Hold a worm gearmotor on a glider's battery beam, so that it can turn a lead screw beside the beam. Twelve a year.

Origin on the beam's axis, (port, up) in mm. The beam is a 30 mm square aluminium tube with 4 mm walls; M4 threads in both its sides, 6.5 above and below the axis, are yours to use. The screw's axis is at (−35, 38). The motor's face has a 12 mm pilot there, 2 mm high, and M4 threads 8 deep at (−46, 24), (−46, 52), (−6, 24) and (−6, 52). Its gearbox covers −55 to 3 across and 18 to 58 up.

The motor weighs 0.37 kg and its torque peaks at 0.9 N m. Thrust is held elsewhere, and the coupling forgives 1.2 mm of offset. The assembly rolls inside a dry hull: stay within 88 mm of the axis.

The load is small; position matters. A 10 mm plate straddles the beam. Its notch is 30.3 mm wide and rests on the beam's top, which sets the height, while the play of 0.15 mm a side is well within what the coupling takes.

Two legs, nearly 8 mm thick, reach 13 mm below the axis. Cross holes of 4.5 mm take two M4 screws on each side, and leave 2.75 mm of plate beside them.

The motor's pilot sits in a 12 mm bore, reamed in the same set-up as the notch, so that both share one reference. M4 x 16 screws then reach 6 mm into the motor's 8 mm threads.

The outline follows the gearbox on the starboard side and slopes away to port, where nothing needs holding. Its farthest corner stays about 80 mm from the axis. Twelve a year are milled from 6061 plate.

The part in FreeCAD (millimetres):

```python
"""Motor bracket."""

import FreeCAD as App
import Part
from FreeCAD import Vector

BEAM = 30
BEAM_CORNER = 3
WORM_HOLES = [(x, y) for x in (-11, 29) for y in (-14, 14)]
DRIVE_PILOT = 12
LEAD_Y = -35
LEAD_Z = 38
BRACKET_T, LEG_Y, LEG_LOW, LEG_HOLES, NOTCH_PLAY = 10, 23, -13, (-6.5, 6.5), 0.3
MOTOR_BRACKET = [(LEG_Y, LEG_LOW), (LEG_Y, 30), (6, 60), (-54, 60), (-54, 16), (-LEG_Y, 14), (-LEG_Y, LEG_LOW)]
CLEAR = {3: 3.4, 4: 4.5, 5: 5.5, 10: 10.5}


def around(centre, points):
    return [(centre[0] + a, centre[1] + b) for a, b in points]


LEAD_AT = LEAD_Y, LEAD_Z
PITCH_MOTOR_SCREWS = around(LEAD_AT, WORM_HOLES)


def round_corners(shape, radius):
    """Fillets the upright edges."""
    return shape.makeFillet(radius, [e for e in shape.Edges if e.BoundBox.ZLength > BRACKET_T / 2])


def outline(points, radius=0):
    corners = [Vector(x, y, 0) for x, y in points]
    plate = Part.Face(Part.makePolygon(corners + corners[:1])).extrude(Vector(0, 0, BRACKET_T))
    return round_corners(plate, radius) if radius else plate


def bracket_shape(points):
    """A plate that straddles the beam."""
    width = BEAM + NOTCH_PLAY
    notch = Part.makeBox(width, 2 * BEAM, BRACKET_T, Vector(-width / 2, BEAM / 2 - 2 * BEAM, 0))
    return outline(points, 3).cut(round_corners(notch, BEAM_CORNER - 0.5))


def leg_holes():
    return [
        Part.makeCylinder(CLEAR[4] / 2, 2 * LEG_Y, Vector(LEG_Y, z, BRACKET_T / 2), Vector(-1, 0, 0))
        for z in LEG_HOLES
    ]


holes = [Part.makeCylinder(DRIVE_PILOT / 2, BRACKET_T, Vector(*LEAD_AT, 0))]
holes += [Part.makeCylinder(CLEAR[4] / 2, BRACKET_T, Vector(x, y, 0)) for x, y in PITCH_MOTOR_SCREWS]
holes += leg_holes()

bracket = bracket_shape(MOTOR_BRACKET)
for hole in holes:
    bracket = bracket.cut(hole)

result = bracket
Part.show(result)
```
